Two tapered roller bearings, 30 x 62 mm, sit on one vertical gearbox shaft with their narrow ends facing each other. Their inner rings need something between them that fixes the distance when the shaft's nut pulls the stack tight. This distance decides the preload, so it has to be adjustable for each gearbox.

The shaft is 30 mm in diameter there. The facing ends of the inner rings are nominally 73 mm apart, and each end face is 38.7 mm across; outside that, rollers and cages move. To keep clear of the cages, bearing tables allow a shoulder of only 36 to 37 mm against these faces, depending on the make. The surrounding carrier has a 54 mm bore, and oil must get past. The piece turns with the shaft at about 655 rpm. Plan for 200 a year.

A plain tube does the job, and the adjustment lies in its length: nominally 73 mm, faced to suit the measured bearings. That gives each gearbox its preload without a stack of shims. But facing only shortens a tube, and bearings within their width tolerances can ask for up to 73.6 mm. A 73 mm tube would then be 0.6 mm too short and overload them, so the tube is drawn and cut at 74 mm, and each is faced down from there.

The bore is 30.2 mm, so it slides over the shaft without disturbing the bearing seats. The outside is 36 mm. At 38 mm it would still lie just inside the inner rings' 38.7 mm faces, but that is 1 to 2 mm more than the bearing tables allow, and a cage could rub on it. The wall is 2.9 mm, and 9 mm remains all round for oil. Inside their chamfers the ends keep 198 mm² to carry the nut's pull: even 30 kN would press them with only 150 MPa, about half of what unhardened C45 bears before it yields.

C45 is turned from bar and left unhardened, because nothing slides on the ends and a soft end is easy to face at assembly. All edges have 0.5 mm chamfers, so a burr can't hold the tube off the rings and spoil the setting. Facing takes 0.4 to 1 mm off the 74 mm tube, and most or all of a chamfer with it, so the faced end must be chamfered to 0.5 mm again before the tube goes in.

The model, in FreeCAD:

```python
"""Pinion spacer."""

import FreeCAD as App
import Part
from FreeCAD import Vector

PINION_BEARING = (30, 62, 21.25, 20, 17)  # 32206
BEVEL_BACK = 108
UPPER_CONE_TOP = 221
FACING_STOCK = 1  # on the length; each tube is faced down to suit its bearings before it goes in


def band(r0, r1, z0, z1, edge=0):
    """A plain ring, its edges broken."""
    base = Vector(0, 0, z0)
    ring = Part.makeCylinder(r1, z1 - z0, base).cut(Part.makeCylinder(r0, z1 - z0, base))
    if edge:
        ring = ring.makeChamfer(edge, [e for e in ring.Edges if isinstance(e.Curve, Part.Circle)])
    return ring


# 36 mm outside keeps clear of the bearings' cages
PINION_SPACER = band(PINION_BEARING[0] / 2 + 0.1, 18, 0, UPPER_CONE_TOP - BEVEL_BACK - 2 * PINION_BEARING[3] + FACING_STOCK, 0.5)

result = PINION_SPACER
Part.show(result)
```
